A desk clamp is tightened by hand from below, and this part turns the hand's torque into grip. Heights are measured down from the desk top.

- Desk tops are 15 to 38 mm thick.
- It runs in a fixed M10 nut that lies between 60 and 70 mm down. The steel jaw under the nut ends at 78 mm.
- At the top it pushes a pressure plate 14.5 mm high through a 3 mm washer with a 6.4 mm hole. The plate's web is 3.04 mm thick with a 6.3 mm hole. The plate must stay on when the clamp is opened, and must not turn with the screw.
- A nylon handle 56 mm long is moulded over the lower end and rises 15 mm round the shank. Fingers need at least 25 mm between handle and jaw.
- Thrust: up to 2,500 N, at about 5 N m.
- Indoor use; 20,000 a year.

The thrust is modest for M10: 2,500 N on 58 mm² is 43 MPa. Soft cold-heading steel C10C is enough, headed with a rolled thread and zinc plated.

The shank is 95 mm long. On a 15 mm desk its shoulder is 32.5 mm down, so the handle's top is at 112.5 mm and leaves about 35 mm for fingers. The thread runs 62 mm from the shoulder, which covers the nut at every desk thickness.

Above the shoulder a 6 mm tip passes through the washer and the pressure plate. A groove 5 mm across takes a standard retaining clip above the web, with 0.4 mm of play, so the plate stays on the screw yet turns freely. The thrust and the plate's weight go through the shoulder, and the clip only stops the plate lifting off. At an opening of 42.5 mm the washer meets the nut; the clip would take the pull of any further turning, so the screw must not be forced there.

The lower end is a hexagon, 14 mm across flats and 6 high. It gives the moulded handle flat faces to drive.

The model, in CadQuery:

```python
"""Clamp screw. z = 0 is its shoulder, and z points up."""

import math

import cadquery as cq

CLIP_D = 5
CLIP_GROOVE = 0.75
HAT_T = 3.04
HAT_WASHER = 3
SCREW_L = 95
TIP_L = 9.5
TIP_GROOVE = HAT_WASHER + HAT_T + 0.4
HEX_AF = 14
HEX_H = 6
SIDE = "XZ"  # half sections are drawn here: x out from the axis, y up


def turned(*points):
    """The solid of revolution about z of a half section (r, z)."""
    return cq.Workplane(SIDE).polyline(points).close().revolve(360, (0, 0), (0, 1))


def groove(z):
    """The corners of the groove for a retaining clip on a 6 mm shank, from z upward."""
    return [(3, z), (CLIP_D / 2, z), (CLIP_D / 2, z + CLIP_GROOVE), (3, z + CLIP_GROOVE)]


screw = turned((0, -SCREW_L), (5, -SCREW_L), (5, 0), (3, 0), *groove(TIP_GROOVE), (3, TIP_L), (0, TIP_L))
head = (
    cq.Workplane("XY")
    .workplane(offset=-SCREW_L)
    .polygon(6, HEX_AF / math.cos(math.pi / 6))
    .extrude(-HEX_H)
)

result = screw.union(head)
```
